- Cup for a frameless motor inside a gripper. 800 a year.
- Datum: the lower face, z = 0, against a round sensor board.
- Stator 25 x 8, to be bonded in from z 11.5. Windings 22.4 across stand 2.5 beyond each end. Three leads leave downward at 135°.
- Rear bearing 14 x 4, from z 4 to 8; its outer ring slides. A wave washer, 13.6 outside, 0.9 high when fitted, pushes it up with 15 N.
- Shaft end with sensor magnet at z 2.5. The board needs a clear circle of 16 round the axis.
- Board screws: M2 on 21.6 at 90, 180, 270 and 315°.
- Top: a flange closes the cup, rim at z 27, spigot 25.01 across down to z 23, with M2 threads at z 25, at 45, 135, 225 and 315°, for 5 mm screws.
- Room: 29 across; screw heads may stand out at the 45° places.
- Torque 0.06 N m.

The stator must sit true to the rotor, so its bore, the flange's fit and the bearing seat are turned in one chucking. The material is 6061, which also carries off the winding's heat.

One bore of 25.03 mm serves both stator and flange. With 28 mm outside, the wall is about 1.5 mm. A shoulder at 11.5 mm sets the stator's height, and below it a 23.6 mm room clears the windings.

The floor is 8 mm thick and houses the bearing in a 14.02 mm bore. Under it a lip 0.8 mm thick carries the wave washer, and below the lip a 16 mm recess gives the sensor its space. The rest of the floor is deep enough for the blind M2 threads of the board.

A notch 5 mm wide, cut from below to 8.5 mm, opens into the winding room and lets the leads out. Small flats, 0.2 mm deep, seat the heads of the side screws.

CAD program (CadQuery, mm):

```python
"""Motor housing. A cup that holds the stator and seats the rear bearing; Z = 0 is the face that carries the encoder board."""

import math
import cadquery as cq

CAP_H = 7.5
BODY_H = 53
LEAD = 0.3  # lead-in of the bores
PITCH = {2: 0.4, 2.5: 0.45, 3: 0.5, 12: 1.5}
DRILL_ANGLE = 118
REDUCER_WALL = 3
REAR_BEARING = (8, 14, 4, 9.8)  # MR148; it passes through the stator
RING_PLAY = 0.02
WAVE_HIGH = 0.9
REDUCER_L = 20
STATOR_D = 25
GLUE_GAP = 0.03
MOTOR_D = 28
FLANGE_T = 5
FLANGE_RIM = 1
SMALL_M = 2
SIDE_ANGLES = (45, 135, 225, 315)
SIDE_HOLE = 2.2
FLAT_DEPTH = 0.2
FLAT_L = 4.5
HOUSING_L, HOUSING_FLOOR, STATOR_SEAT, WINDING_ROOM_D = 27, 8, 11.5, 23.6  # three heights from the lower face, and a diameter
SEAT_LIP, SEAT_LIP_D, SENSOR_ROOM_D = 0.8, 11.2, 16
NOTCH_W, NOTCH_H, NOTCH_FROM, NOTCH_R, NOTCH_ANGLE = 5, 8.5, 9, 1.75, 135  # way of the motor leads
BOARD_THREAD = 3.7
BOARD_DRILL = 4.4
ENCODER_PCD = 21.6
ENCODER_ANGLES = (180, 315)
CLIP_ANGLES = (90, 270)
HEAD_Z = CAP_H + BODY_H
REDUCER_Z = HEAD_Z - REDUCER_WALL
MOTOR_Z = REDUCER_Z - REDUCER_L
HOUSING_Z = MOTOR_Z - FLANGE_RIM - HOUSING_L
SIDE_Z = MOTOR_Z - (FLANGE_RIM + FLANGE_T) / 2
SEAT_LIP_Z = HOUSING_FLOOR - REAR_BEARING[2] - WAVE_HIGH


def on_circle(diameter, angles=(45, 135, 225, 315)):
    return [(diameter / 2 * math.cos(math.radians(a)), diameter / 2 * math.sin(math.radians(a))) for a in angles]


def drill_point(d):
    return d / 2 / math.tan(math.radians(DRILL_ANGLE / 2))


def turned(*profile):
    """A solid of revolution about Z through (radius, z) points."""
    return cq.Workplane("XZ").polyline(profile).close().revolve(360, (0, 0, 0), (0, 1, 0))


def tapped_hole(m, thread, drill):
    """A blind thread at its major diameter, over its tap drill; it runs upward."""
    core = m - PITCH[m]
    return turned((0, 0), (m / 2, 0), (m / 2, thread), (core / 2, thread), (core / 2, drill), (0, drill + drill_point(core)))


def lead_notch():
    return (
        cq.Workplane("XY")
        .box(MOTOR_D / 2, NOTCH_W, NOTCH_H, centered=(False, True, False))
        .edges("|Z")
        .fillet(NOTCH_R)
        .translate((NOTCH_FROM, 0, 0))
        .rotate((0, 0, 0), (0, 0, 1), NOTCH_ANGLE)
    )


stator, bearing, lip = (STATOR_D + GLUE_GAP) / 2, (REAR_BEARING[1] + RING_PLAY) / 2, SEAT_LIP_Z - SEAT_LIP
notch, thread = lead_notch(), tapped_hole(SMALL_M, BOARD_THREAD, BOARD_DRILL)

housing = turned(
    (SENSOR_ROOM_D / 2, 0), (MOTOR_D / 2, 0), (MOTOR_D / 2, HOUSING_L), (stator + LEAD, HOUSING_L), (stator, HOUSING_L - LEAD), (stator, STATOR_SEAT),
    (WINDING_ROOM_D / 2, STATOR_SEAT), (WINDING_ROOM_D / 2, HOUSING_FLOOR), (bearing + LEAD, HOUSING_FLOOR), (bearing, HOUSING_FLOOR - LEAD),
    (bearing, SEAT_LIP_Z), (SEAT_LIP_D / 2, SEAT_LIP_Z), (SEAT_LIP_D / 2, lip), (SENSOR_ROOM_D / 2, lip),
).cut(notch)

flat = (
    cq.Workplane("XY", origin=(MOTOR_D / 2 - FLAT_DEPTH, 0, HOUSING_L - FLAT_L / 2))
    .box(2 * FLAT_DEPTH, MOTOR_D / 2, FLAT_L, centered=(False, True, True))
)
side_hole = (
    cq.Workplane("YZ", origin=(MOTOR_D / 2, 0, SIDE_Z - HOUSING_Z))
    .circle(SIDE_HOLE / 2)
    .extrude(-MOTOR_D / 4)
)
for angle in SIDE_ANGLES:
    housing = housing.cut(flat.rotate((0, 0, 0), (0, 0, 1), angle))
    housing = housing.cut(side_hole.rotate((0, 0, 0), (0, 0, 1), angle))

for x, y in on_circle(ENCODER_PCD, ENCODER_ANGLES + CLIP_ANGLES):
    housing = housing.cut(thread.translate((x, y, 0)))

result = housing
```
